- The car's inlet has two signal pins, 1.6 mm across; this part meets one of them and passes about 10 mA to a wire of 0.34 or 0.5 mm².
- z runs toward the car from the front of the retainer that backs the part.
- Around it, in the plastic nose: a seat 5.4 across to z 6.15, then a chamber that narrows from 4.4 to 4.0 and ends at z 29.95. The pin comes in through a 2.1 mm mouth.
- The part may settle at any angle about z.
- Seal in the seat: silicone O-ring, 3.5 x 1.2. Slot in the retainer: 2.8 wide, open sideways.
- 10,000 matings outdoors, -30 to +50 °C, with little force.
- 40,000 a year.

Ten milliamps need a clean, steady touch and hardly any section, so two jaws are enough and no separate spring is used. The part is turned from 6.5 mm bar in half-hard brass C260, milled across into a fork, and silver-plated.

The flat jaws stand 1.3 mm apart, so a 1.6 mm pin opens each by 0.15 mm. Behind them the slot widens to 2 mm and runs to 13 mm from the end. That leaves arms 0.7 mm thick, long enough to bend gently. The opened jaws lean outward, so the pin bears on their back edges, in effect 9.3 mm from the arms' root. With a second moment of 0.046 mm⁴ an arm, I expect 3 x 110,000 x 0.046 x 0.15 / 9.3³ = 2.8 N a jaw, to be tested.

The fork is 3.4 mm across and, when open, about 3.85 at its tip, inside a chamber of at least 4.0, so it works at any angle. A cone at the end guides the pin in.

The 5.2 mm collar carries the O-ring. The 2.4 mm barrel passes the retainer's slot and has a 1.1 mm cup for either wire.

The model, in build123d:

```python
"""Signal socket."""

from collections import namedtuple
from math import radians, tan
from build123d import *

PLAY = 0.1
Contact = namedtuple("Contact", "d length collar ring barrel cup pin mouth finger_l fingers coil", defaults=[0] * 5)
Coil = namedtuple("Coil", "wire turns free_bore")  # wound smaller than its groove: each finger presses with 6 N, and 4 N on a pin worn by 0.1
LARGE_RING, MEDIUM_RING, SMALL_RING, RING_STRETCH, GLAND_W = (11, 1.5), (6, 1.5), (3.5, 1.2), 0.1, 2
POWER_PIN = Contact(6, 24.5, 8.2, MEDIUM_RING, 5.6, 3.6)
POWER_SOCKET = Contact(11, 24.5, 13.2, LARGE_RING, 5.6, 3.6, 9, 9.6, 20, 6, Coil(0.5, 4, 9.5))
SIGNAL_SOCKET = Contact(3.4, 23.5, 5.2, SMALL_RING, 2.4, 1.1, 1.6, 2.1, 13)
COLLAR_L = 6
BARREL_L = 10
CUP_DEPTH = 8
CHAMFER = 0.2
BORE_PLAY, LAND, RELIEF, RAMP, LEAD_IN, SLIT, BORE_PAST = 0.05, 3, 0.25, 1, 0.3, 0.5, 1.5  # socket bores
FORK_GAP, FORK_WINDOW = 1.3, 2  # the pin opens each flat jaw by 0.15
COIL_GROOVE_W = 2.8
COIL_LIP = 0.8
STEM_D = 2.2
STEM_HEAD_D = 3.2
STEM_STEP = 1


def turned(profile):
    """A solid of revolution about z, from points (radius, z)."""
    with BuildPart() as part:
        with BuildSketch(Plane.XZ):
            Polygon(*profile, align=None)
        revolve(axis=Axis.Z)
    return part.part


def drill_point(d):
    return d / 2 / tan(radians(70))


def front_profile(c):
    """A contact's outside from the back of its collar to its working end."""
    r, end = c.d / 2, COLLAR_L + c.length
    if c is POWER_PIN:
        nose = [(r, end), (STEM_HEAD_D / 2, end), (STEM_HEAD_D / 2, end + 2 * STEM_STEP)]
    elif c.pin:
        nose = [(r, end - CHAMFER), (r - CHAMFER, end)]
    else:
        nose = [(r, end - r * 0.6), (r * 0.6, end)]
    return [(c.collar / 2, 2 * CHAMFER), (c.collar / 2, COLLAR_L), (r, COLLAR_L), *nose]


def barrel_profile(c):
    """The barrel, and the collar's back with a lead-in for the O-ring."""
    r, collar = c.barrel / 2, c.collar / 2
    return [(r - CHAMFER, -BARREL_L), (r, CHAMFER - BARREL_L), (r, 0), (collar - CHAMFER, 0), (collar, 2 * CHAMFER)]


def groove(root_d, middle, width):
    return turned([(root_d / 2, middle - width / 2), (root_d + 2, middle - width / 2), (root_d + 2, middle + width / 2), (root_d / 2, middle + width / 2)])


def coil_groove(c):
    """Root diameter, middle and width of the groove round a socket's tips."""
    return c.d - c.coil.wire, COLLAR_L + c.length - COIL_LIP - COIL_GROOVE_W / 2, COIL_GROOVE_W


def bore_profile(c):
    """A socket's bore from its mouth. A fork has only the lead-in; the power socket is relieved behind a land."""
    r, end = (c.pin + BORE_PLAY) / 2, COLLAR_L + c.length
    mouth, root, slope = (r + LEAD_IN, end), end - c.finger_l, tan(radians(30))
    if not c.coil:
        return [mouth, (0, end - (r + LEAD_IN) / slope)]
    land, drilled, relief = (r, end - LEAD_IN / slope), r - PLAY, r + RELIEF / 2
    behind = [(r, end - LAND), (relief, end - LAND - RAMP), (relief, root)] if c is POWER_SOCKET else [(r, root - RAMP)]
    return [mouth, land, *behind, (drilled, root - RAMP), (drilled, root - BORE_PAST), (0, root - BORE_PAST - drill_point(2 * drilled))]


c = SIGNAL_SOCKET

front, cup_floor = front_profile(c)[1:], CUP_DEPTH - BARREL_L
end = front[-1][1]
inside = bore_profile(c) if c.pin else [(0, end)]
with BuildPart() as part:
    add(turned([(0, cup_floor + drill_point(c.cup)), (c.cup / 2, cup_floor), (c.cup / 2, -BARREL_L), *barrel_profile(c), *front, *inside]))
    add(groove(c.ring[0] + RING_STRETCH, COLLAR_L / 2, GLAND_W), mode=Mode.SUBTRACT)
    if c is POWER_PIN:  # the neck that locks the tip
        add(groove(STEM_D, end - 1.5 * STEM_STEP, STEM_STEP), mode=Mode.SUBTRACT)
    if c.coil:
        add(groove(*coil_groove(c)), mode=Mode.SUBTRACT)
        with Locations((0, 0, end)), PolarLocations(0, c.fingers // 2, angular_range=180):
            Box(2 * c.d, SLIT, 2 * c.finger_l, mode=Mode.SUBTRACT)
    elif c.pin:
        with BuildSketch(Plane.YZ):
            with Locations((0, end - (c.finger_l + LAND) / 2)):
                SlotOverall(c.finger_l - LAND, FORK_WINDOW, rotation=90)
            with Locations((0, end)):
                Rectangle(FORK_GAP, 2 * LAND + FORK_WINDOW)
        extrude(amount=c.d, both=True, mode=Mode.SUBTRACT)

result = part.part
```
